- Supports the upper end of a gear axis in a servo's aluminium cover, and stops the gear from rising. Two axes use the same piece.
- Datum: the axis, z 0 at the thrust face, z upward into the cover.
- Cover: inner face at z 0.25; seat 4.0 mm wide to z 2.0, then 3.8 mm to its floor at z 2.5.
- First axis: a fixed 2 mm pin reaching z 2.35, at most about 355 N sideways at stall.
- Second axis: a 1.98 mm pivot to the same depth, turning at up to 1,620 rpm unloaded, and pressed sideways with about 110 N at stall. The pinion's tooth roots are 3.09 mm across, and its shoulder lies 0.15 mm below z 0.
- Beside the second axis, a wheel's teeth come within 1.62 mm of the axis, with their top 0.15 mm below z 0.
- Greased. 10,000 a year.

One of the two axes turns in its bush under load, so the material is phosphor bronze, turned and reamed in one holding.

The thrust face is a raised land, 3 mm across and 0.25 mm high. It lies inside the pinion's 3.09 mm roots, and passes the neighbouring wheel's teeth with 0.12 mm to spare. The wider shoulder round it ends level with the cover's inner face, and is where the press pushes.

The body is 4.02 mm, 0.02 mm over its seat. A reamer can't cut a full-width hole to the floor, so the last 0.5 mm is a 3.7 mm nose that goes into the narrower pilot hole. It stands on the floor and sets the height of the thrust face.

On the second axis the land must stop the pinion before the pivot's end reaches the aluminium. The floor lies 2.5 mm behind the thrust face, so a pivot that reaches z 2.35, 2.5 mm from the pinion's shoulder, leaves no gap there when the pinion rises. The pinion's designer is therefore asked for a pivot of 2.3 mm, which leaves 0.2 mm. The bush needs no change for it. The pivot then reaches z 2.15 and bears on about 1.55 mm of the bore: 110 N over 2 x 1.55 mm is 35 MPa.

The bore is 2.03 mm. Its 0.3 mm countersink guides in the pin and, 0.2 mm later, the pivot when the cover is lowered blind. On the fixed pin, 355 N over about 2 x 1.75 mm is 101 MPa.

The model, in build123d:

```python
"""Pin bush. Its origin is the thrust face; the press bears on the shoulder round it."""

from build123d import *

PRESS = 0.02
LEAD_IN = 0.3
BUSH_BORE_D = 2.03
BUSH_D = 4
BUSH_L = 2.5
BUSH_NOSE = (3.7, 0.5)
BUSH_LAND = (3, 0.25)  # the raised thrust face, inside the pinion's tooth roots and clear of the neighbouring wheel's teeth


def turned(*points):
    """A half section, as (diameter, height) corners, ready to revolve about Z."""
    with BuildSketch(Plane.XZ) as section:
        Polygon(*[(d / 2, z) for d, z in points], align=None)
    return section.sketch


d, (nose_d, nose_l), (land_d, land_h) = BUSH_D + PRESS, BUSH_NOSE, BUSH_LAND
with BuildPart() as bush:
    revolve(turned((BUSH_BORE_D + 2 * LEAD_IN, 0), (land_d, 0), (land_d, land_h), (d, land_h), (d, BUSH_L - nose_l - (d - nose_d) / 2),
                   (nose_d, BUSH_L - nose_l), (nose_d, BUSH_L), (BUSH_BORE_D, BUSH_L), (BUSH_BORE_D, LEAD_IN)), Axis.Z)

result = bush.part
```
